This is the plate that hangs a welding positioner's fixture frame from its driven faceplate. All sizes are from the turning axis. The faceplate is 500 mm across, with twelve M16 threads on a 430 mm circle, the first one level with the axis, and two 12 mm dowel holes at 186 mm either side, also level. Insulated, earthed screw heads lie inside a 200 mm circle, 2 mm below its face. The frame's cross tube, 400 mm long and 120 mm high, is welded behind your plate with its top 135 mm below the axis. Rails of the same height flank it from 200 to 280 mm out and end 5 mm short of the faceplate. Peak torque is 3.9 kN m, and up to 350 A may cross the joint. The welded frame is stress relieved and may then be machined. It is lowered in from above. 240 a year.

Torque goes through the two dowels: 3,900 / (2 x 0.186) = 10.5 kN each, or 93 MPa in shear. Six M16 screws, the ones nearest the axis' level, clamp the joint.

The plate is S235, laser-cut from 25 mm in two merged shapes; facing it on the welded frame takes off 5 mm and leaves the 20 mm drawn. The upper band follows a 240 mm radius out to the screws and stops 129 mm above and below the axis, so it passes 6 mm over the rails. The lower part is 380 mm wide, which leaves 10 mm to each rail. It reaches 275 mm down, 20 mm below the cross tube, so there's a ledge for the weld.

A 200 mm recess, 4 mm deep, keeps the live plate 6 mm from the earthed screw heads. The contact face is machined only after welding and stress relief, with its holes, and stays unpainted so that current can cross.

CAD program (OpenSCAD, mm):

```openscad
// Drive hanger.

$fn = 96;

AXIS_Z = 920;
TABLE_HEIGHT = 800;
CLEARANCE_M16 = 17.5;
EPS = 0.5;

function circle_of(count, d, start = 0) =
    [for (k = [0 : count - 1]) d / 2 * [cos(start + 360 * k / count), sin(start + 360 * k / count)]];

FACEPLATE_D = 500;
FACEPLATE_SPOTS = circle_of(12, 430);
DOWEL_SPOTS = circle_of(2, 372);
DOWEL_D = 12;
STRIP_T = 15;
TABLE_Z = TABLE_HEIGHT - AXIS_Z;
RAIL_TOP = TABLE_Z - STRIP_T;
HANGER_T = 20;
HANGER_W = 380;
HANGER_R = 230;
HANGER_TOP = 135;
HANGER_DROP = 275;
HANGER_RELIEF_D = 200;
HANGER_RELIEF = 4;  // the earthed screw heads stay 6 mm clear of the live hanger
HANGER_SPOTS = [for (p = FACEPLATE_SPOTS) if (abs(p.y) < HANGER_TOP) p];

module through_holes(spots, d) {
    for (p = spots)
        translate([p.x, p.y, -EPS])
            cylinder(d = d, h = HANGER_T + 2 * EPS);
}

module drive_hanger_outline() {
    intersection() {
        circle(HANGER_R + 10, $fn = 360);
        square([2 * FACEPLATE_D, 2 * (-RAIL_TOP - 6)], center = true);
    }
    translate([-HANGER_W / 2, -HANGER_DROP])
        square([HANGER_W, HANGER_DROP]);
}

difference() {
    linear_extrude(HANGER_T)
        drive_hanger_outline();
    translate([0, 0, -EPS])
        cylinder(d = HANGER_RELIEF_D, h = HANGER_RELIEF + EPS, $fn = 360);
    through_holes(HANGER_SPOTS, CLEARANCE_M16);
    through_holes(DOWEL_SPOTS, DOWEL_D);
}
```
